- Carries a 33 g robot on a display post, by its back board. Indoors; people will handle it.
- Datum: midway between two threaded nuts, on their flange faces; x from nut to nut, y toward the robot's tail, z away from the board.
- Nuts: M1.6 at x ±17.5, flanges 3.6 diameter. A steel sleeve, 2.6 diameter, stands on each and takes the screw's pull.
- Post: 3 mm square bar in the plane x = 0, leaning at 45 degrees between +y and +z. Its end is centred at y 9.2, z 2.0.
- Two wires, 0.8 thick, run along y near x -5 and reach up to z 0.6. They must not be pinched.
- Board parts lie below z = 0.
- 10 a year.

Two nuts 35 mm apart and a post that ends 9 mm to one side make a T: a bar across the nuts, 4.6 wide and 3.8 thick, and a short tail with the socket.

The load is slight. Half of 0.32 N at 17.5 mm bends the bar with 2.8 N mm, about 0.3 N/mm². Handling decides the thickness, and printed PLA is stiff enough.

The socket is 5.6 mm square outside and 3.3 inside, with 1.15 mm walls, and takes 9.5 mm of the post for bonding. Since it leans at 45 degrees, the piece prints on its flat face without support.

Holes of 2.7 mm let the steel sleeves be bonded in, so that the screws clamp steel on brass and the plastic can't creep loose. A groove, 3 wide and 0.9 deep, passes over the wires with 0.3 mm to spare.

The model, in FreeCAD:

```python
"""Cradle. A bar across the driver board's back, with a tail that carries the post's slanted socket; z = 0 lies on the stand nuts."""

import FreeCAD as App
import Part
from FreeCAD import Vector

SHAFT_X = 17.5  # nuts from the centre line
LEAN = 45  # of the body on its stand
BODY_AT = (0, 0, 109.5)  # over the post, so that the stand bears a tilt of 10 degrees
BOARD_T = 0.8
BOARD_GAP = 12
SPACER_D = 2.6
NUT_FLANGE_T = 0.4
LEAD_IN = 0.3
BATTERY_WIRES_X = -5  # where its wires run down the driver board's back
POST_A, POST_Z = 3, (16.5, 96.5)
SOCKET_A, SOCKET_PLAY = 5.6, 0.3
CRADLE_W, CRADLE_T, CRADLE_HOLE = 4.6, 3.8, SPACER_D + 0.1
CRADLE_SOCKET_Z, CRADLE_TAIL = (87, 103.5), 10
CRADLE_GROOVE = (3, 0.9)  # over the battery's wires
BOARD_FACE = BOARD_GAP / 2 + BOARD_T
BODY = App.Placement(Vector(*BODY_AT), App.Rotation(Vector(1, 0, 0), -LEAN))
CRADLE = BODY * App.Placement(Vector(0, BOARD_FACE + NUT_FLANGE_T, 0), App.Rotation(Vector(1, 0, 0), -90))


def square_bar(a, length):
    """A square bar up from the origin, centred on the z axis."""
    return Part.makeBox(a, a, length, Vector(-a / 2, -a / 2, 0))


mouth = CRADLE.inverse() * App.Placement(Vector(0, 0, CRADLE_SOCKET_Z[0]), App.Rotation())

r = CRADLE_W / 2
slot = Part.Wire([
    Part.LineSegment(Vector(-SHAFT_X, -r, 0), Vector(SHAFT_X, -r, 0)).toShape(),
    Part.Arc(Vector(SHAFT_X, -r, 0), Vector(SHAFT_X + r, 0, 0), Vector(SHAFT_X, r, 0)).toShape(),
    Part.LineSegment(Vector(SHAFT_X, r, 0), Vector(-SHAFT_X, r, 0)).toShape(),
    Part.Arc(Vector(-SHAFT_X, r, 0), Vector(-SHAFT_X - r, 0, 0), Vector(-SHAFT_X, -r, 0)).toShape(),
])
bar = Part.Face(slot).extrude(Vector(0, 0, CRADLE_T))
tail = Part.makeBox(SOCKET_A, CRADLE_TAIL, CRADLE_T, Vector(-SOCKET_A / 2, 0, 0))
cradle = bar.fuse(tail).removeSplitter()

socket = square_bar(SOCKET_A, CRADLE_SOCKET_Z[1] - CRADLE_SOCKET_Z[0])
post = square_bar(POST_A + SOCKET_PLAY, POST_Z[1] - CRADLE_SOCKET_Z[0])
cradle = cradle.fuse(socket.transformed(mouth.toMatrix())).removeSplitter()
cradle = cradle.cut(post.transformed(mouth.toMatrix()))

# nothing below the stand nuts' plane
cradle = cradle.cut(Part.makeBox(100, 100, 50, Vector(-50, -50, -50))).removeSplitter()

# lead-in around the socket's mouth
rim = [e for e in cradle.Edges if (e.CenterOfMass - mouth.Base).Length < POST_A / 2 + SOCKET_PLAY]
cradle = cradle.makeChamfer(LEAD_IN, rim)

for x in (-SHAFT_X, SHAFT_X):
    cradle = cradle.cut(Part.makeCylinder(CRADLE_HOLE / 2, CRADLE_T + 2, Vector(x, 0, -1)))

groove = Part.makeBox(CRADLE_GROOVE[0], CRADLE_W, CRADLE_GROOVE[1],
                      Vector(BATTERY_WIRES_X - CRADLE_GROOVE[0] / 2, -CRADLE_W / 2, 0))
cradle = cradle.cut(groove).removeSplitter()

result = cradle
Part.show(result)
```
